Two of these hold a robot's battery, one at each end, so that it neither slides nor jumps in a van. The pack weighs 7 kg, is 118 mm high, and may differ by a millimetre or so in length. From the foot of the pack's end face, on its middle line, M5 fasteners stand 18 mm out and 13 mm to either side, at the level of the pack's underside. At one end a bracket wall rises 32 mm away; at the other, the battery's plug begins 35 mm from the middle line. Shocks reach 2 g; the tray under the pack holds it sideways. The top face may be pressed only through a 3 mm foam pad, 16 mm deep. 1,000 a year.

At 2 g the pack pushes with 7 × 9.81 × 2 = 137 N, along its length or upward. A Z-shaped strap takes both: the wall stops the end face, and a 22 mm lip reaches over the top.

It is 3 mm steel, laser-cut, folded twice and zinc-plated. The lip's underside lies at 120 mm, 2 mm above the pack, so the 3 mm pad is squeezed by a third and stops rattle without a hard edge on the cells.

The push acts at half height, 59 mm up, and gives 8.1 N m. The weakest section is the foot across its two slots, where 37 mm of the 48 mm width remain: 8.1 N m over 55 mm³ is 146 MPa, under the yield of 235. The width also leaves 11 mm beside the plug. The foot is 30 mm long and so fits before the bracket wall. Its slots allow 1.5 mm each way, which takes up the packs' spread in length; one shape serves both ends.

The model, in build123d:

```python
"""Battery clamp. Stands against the battery's end, at y = 0, and reaches over it; its slots take up the battery's length."""

from build123d import *

CLEARANCE = {3: 3.4, 4: 4.5, 5: 5.5, 6: 6.6, 8: 9, 12: 12.5}


def pairs(*points):
    """Each point and its twin across the robot's middle."""
    return [(side * x, y) for x, y in points for side in (1, -1)]


BATTERY = (124, 300, 118)
CLAMP_W, CLAMP_T, CLAMP_FOOT, CLAMP_LIP, CLAMP_HOLES = 48, 3, 30, 22, pairs((13, 18))  # from the battery's end
CLAMP_PAD_ROOM = 2


def slots(plane, length, width, at=((0, 0),), angle=0):
    with BuildSketch(plane) as shape:
        with Locations(*at):
            SlotOverall(length, width, rotation=angle)
    return shape.sketch


def bent(plane, points, t, radius=None):
    """The section of a folded sheet. The points follow one skin; the metal lies to their left."""
    line = [Vector(*p) for p in points]
    ways = [(b - a).normalized() for a, b in zip(line, line[1:])]
    left = [Vector(-w.Y, w.X) for w in ways]
    other = [p + (m + n) * (t / (1 + m.dot(n))) for p, m, n in zip(line, left[:1] + left, left + left[-1:])]
    with BuildSketch(plane) as section:
        Polygon(*[(p.X, p.Y) for p in line + other[::-1]], align=None)
        for k in range(1, len(line) - 1):
            inner, outer = (other[k], line[k]) if ways[k - 1].cross(ways[k]).Z > 0 else (line[k], other[k])
            for corner, r in ((outer, (radius or t) + t), (inner, radius or t)):
                fillet(section.vertices().sort_by_distance(corner)[0], r)
    return section.sketch


height = BATTERY[2] + CLAMP_PAD_ROOM
with BuildPart() as clamp:
    extrude(bent(Plane.YZ, [(-CLAMP_LIP, height), (0, height), (0, 0), (CLAMP_FOOT, 0)], CLAMP_T), CLAMP_W / 2, both=True)
    extrude(slots(Plane.XY, CLEARANCE[5] + 3, CLEARANCE[5], CLAMP_HOLES, 90), CLAMP_T, mode=Mode.SUBTRACT)

result = clamp.part
```
